The removable nose of a survey drone is made of two thin formed halves that meet on the middle plane, and one internal piece must back that seam and keep the battery from sliding forward. Measured forward from the nose's rear edge, the body's lip reaches in 14.5 mm, the battery's front face stands at 111.5 mm and the tip is at 242.5 mm; a foam pad of 24 x 40 mm, 8 mm thick when free and 6.5 mm when squeezed, presses on the battery with its middle 45 mm above the battery's underside, below a finger grip that begins at 70 mm. The 4.6 kg battery pushes with 45 N when the aircraft points straight down, and the nose is about 128 mm high inside at the pad; 100 are needed a year.

Two jobs meet here, a curved seam backing and a stop for the battery, so I make them one sintered PA12 piece that follows the nose's inside.

The backing is a tee. Its flange is 12 mm wide and 1.2 mm thick, which gives each half a glue face nearly 6 mm wide. A 4 mm wide rib behind it stiffens the long curve. The strip stops 2 mm short of the body's lip, so the nose slides on freely.

A post of 8 x 6 mm spans from floor to crown and carries a plate of 24 x 40 x 2.5 mm, the size of the pad. The plate stands 6.5 mm from the battery, which squeezes the foam by 1.5 mm, and its top edge stays below the finger grip. With 45 N in the middle, the post sees 22.5 N x 43 mm / 64 mm³ = 15 MPa where the plate ends, well within what PA12 bears.

The part in build123d (millimetres):

```python
"""Nose strip. A tee that backs the seam between the nose's halves; its post carries the pad that presses the battery home.

x runs aft and z up, from the aircraft's origin: the nose's rear edge is at x = -144.5, the battery's underside at z = 125.
"""

import functools
import math
from bisect import bisect
from itertools import accumulate
from build123d import *

WEB = 2.5  # thickness of the plate behind the pad
POD = [
    (-387, 3, 164, 170, 2.0, 2.0, 167),
    (-384, 12, 157, 178, 2.1, 2.1, 167),
    (-374, 24, 149, 190, 2.2, 2.2, 168),
    (-355, 37, 143, 203, 2.4, 2.4, 170),
    (-325, 49, 139, 218, 2.6, 2.7, 173),
    (-303, 57, 129, 227, 2.8, 3.0, 175),
    (-283, 62, 110, 233, 3.0, 3.4, 175),
    (-255, 67, 103, 239, 3.3, 3.9, 176),
    (-205, 72, 102, 246, 3.7, 4.2, 177),
    (-144, 75, 102, 250, 4.0, 4.5, 178),
    (-40, 76, 102, 253, 4.4, 4.5, 178),
    (100, 76, 102, 255, 4.0, 4.5, 180),
    (220, 73, 101, 252, 3.5, 4.5, 184),
    (285, 67, 101, 246, 3.2, 4.2, 186),
    (315, 63, 112, 242, 3.0, 3.2, 186),
    (380, 52, 129, 233, 2.7, 2.6, 186),
    (450, 39, 147, 221, 2.4, 2.2, 186),
    (547, 19, 166, 204, 2.0, 2.0, 185),
]
WALL = 1.15
LINING = WALL + 0.18  # the strip lies this far under the nose's outer surface, on a bead of glue
DRAFT = 0.026  # slope of back and belly at the seam between the halves
NOSE_X = -144
LAP = 15
BATTERY = (-256, -56, 112, 100)  # x from, to, width, height
BATTERY_PAD = (24, 40, 8, 6.5, 170)  # width, height, thickness free and squeezed, z of its middle


def between(rows, x):
    """The row of a table at x, on curves that pass through its rows and never overshoot them."""
    steps = [b[0] - a[0] for a, b in zip(rows, rows[1:])]
    rates = [[(v - u) / h for u, v in zip(a, b)] for a, b, h in zip(rows, rows[1:], steps)]
    slopes = [rates[0], *([2 * p * q / (p + q) if p * q > 0 else 0 for p, q in zip(a, b)] for a, b in zip(rates, rates[1:])), rates[-1]]
    k = min(max(bisect([r[0] for r in rows], x) - 1, 0), len(steps) - 1)
    h, t = steps[k], (x - rows[k][0]) / steps[k]
    if not 0 <= t <= 1:
        return [v + (x - rows[k + (t > 1)][0]) * s for v, s in zip(rows[k + (t > 1)], slopes[k + (t > 1)])][1:]
    return [(1 + 2 * t) * (1 - t) ** 2 * a + t * (1 - t) ** 2 * h * p + t * t * (3 - 2 * t) * b + t * t * (t - 1) * h * q
            for a, b, p, q in zip(rows[k], rows[k + 1], slopes[k], slopes[k + 1])][1:]


def spaced(a, b, count):
    return [a + (b - a) * k / (count - 1) for k in range(count)]


def hull_row(rows, x, wall=0.0):
    """Half width, bottom, top, fullness and widest line of a body at x, a wall's thickness inside its skin."""
    near = [(between(rows, x + wall * math.sin(a)), wall * math.cos(a)) for a in spaced(-1.4, 1.4, 15)]
    pick, other = (min, max) if wall >= 0 else (max, min)
    return [pick(r[0] - w for r, w in near), other(r[1] + w for r, w in near), pick(r[2] - w for r, w in near), *between(rows, x)[3:]]


def pod_half(x, wall):
    """Points along the right half of the pod's outline, from keel to crown. Toward the middle it runs out straight, at the draft."""
    (half, low, top, above, below, mid), points = hull_row(POD, x, wall), []
    for high, n, way in ((mid - low, below, -1), (top - mid, above, 1)):
        n = -1 / math.log2(((half + wall) * 2 ** (-1 / n) - wall / math.sqrt(2)) / half)  # fuller inside, so that the wall stays even round the corner
        fine = [(half * round(math.cos(t), 12) ** (2 / n), high * math.sin(t) ** (2 / n)) for t in spaced(0, math.pi / 2, 300)]
        touch, crest = max(fine, key=lambda point: point[1] + DRAFT * point[0])
        fine = [(y, z if y > touch else crest + DRAFT * (touch - y)) for y, z in fine]
        run = [0, *accumulate(map(math.dist, fine, fine[1:]))]
        for s in spaced(0, run[-1], 21)[::way][way > 0:]:
            i = min(bisect(run, s), len(run) - 1)
            y, z = (a + (b - a) * (s - run[i - 1]) / (run[i] - run[i - 1]) for a, b in zip(fine[i - 1], fine[i]))
            points.append(Vector(x, y, mid + way * z))
    return points


@functools.cache
def pod(x0, x1, wall=0.0, crowd=1.0):
    """The stretch x0 to x1 of the pod, or with a wall the room inside it. With crowd, the sections close up toward the nose."""
    places = [x0 + (x1 - x0) * t ** crowd for t in spaced(0, 1, round((x1 - x0) * crowd / 6) + 5)]
    right = Face.make_surface_from_array_of_points([pod_half(x, wall) for x in places], 0.015, min_deg=3)
    ends = right.edges().sort_by(Axis.X)
    return Solid(Shell([right, right.mirror(Plane.XZ), *(Face(Wire([edge, edge.mirror(Plane.XZ)])) for edge in (ends[0], ends[-1]))])).fix()


def spline(points):
    return Edge.make_spline([Vector(p) for p in points], parameters=list(range(len(points))))


def block(x0, x1, y0, y1, z0, z1):
    return Solid.make_box(abs(x1 - x0), abs(y1 - y0), abs(z1 - z0), Plane((min(x0, x1), min(y0, y1), min(z0, z1))))


NOSE_CROWD = 1.7

x0, x1 = POD[0][0] + 6, NOSE_X - LAP - 2
with BuildPart() as strip:
    add(pod(x0, x1, LINING, NOSE_CROWD))
    add(block(x0 - 1, x1 + 1, -6, 6, 90, 270), mode=Mode.INTERSECT)
    add(pod(x0 + 5, x1 + 1, LINING + 1.2, NOSE_CROWD), mode=Mode.SUBTRACT)
    with BuildSketch(Plane.XZ):
        for start, end, wall, mode in ((x0 + 3, x1, LINING + 0.7, Mode.ADD), (x0 + 12, x1 + 1, LINING + 4.2, Mode.SUBTRACT)):
            low, top = (spline([(x, hull_row(POD, x, wall)[k]) for x in (start + (end - start) * t ** NOSE_CROWD for t in spaced(0, 1, 40))]) for k in (1, 2))
            add(Face(Wire([low, Edge.make_line(low @ 1, top @ 1), top, Edge.make_line(top @ 0, low @ 0)])), mode=mode)
    extrude(amount=2, both=True)
    width, height, _, squeezed, z = BATTERY_PAD
    face_x = BATTERY[0] - squeezed
    add(block(face_x - 9, face_x - 1, -3, 3, *hull_row(POD, face_x - 9, LINING + 0.5)[1:3]))
    add(block(face_x - WEB, face_x, -width / 2, width / 2, z - height / 2, z + height / 2))

result = strip.part
```
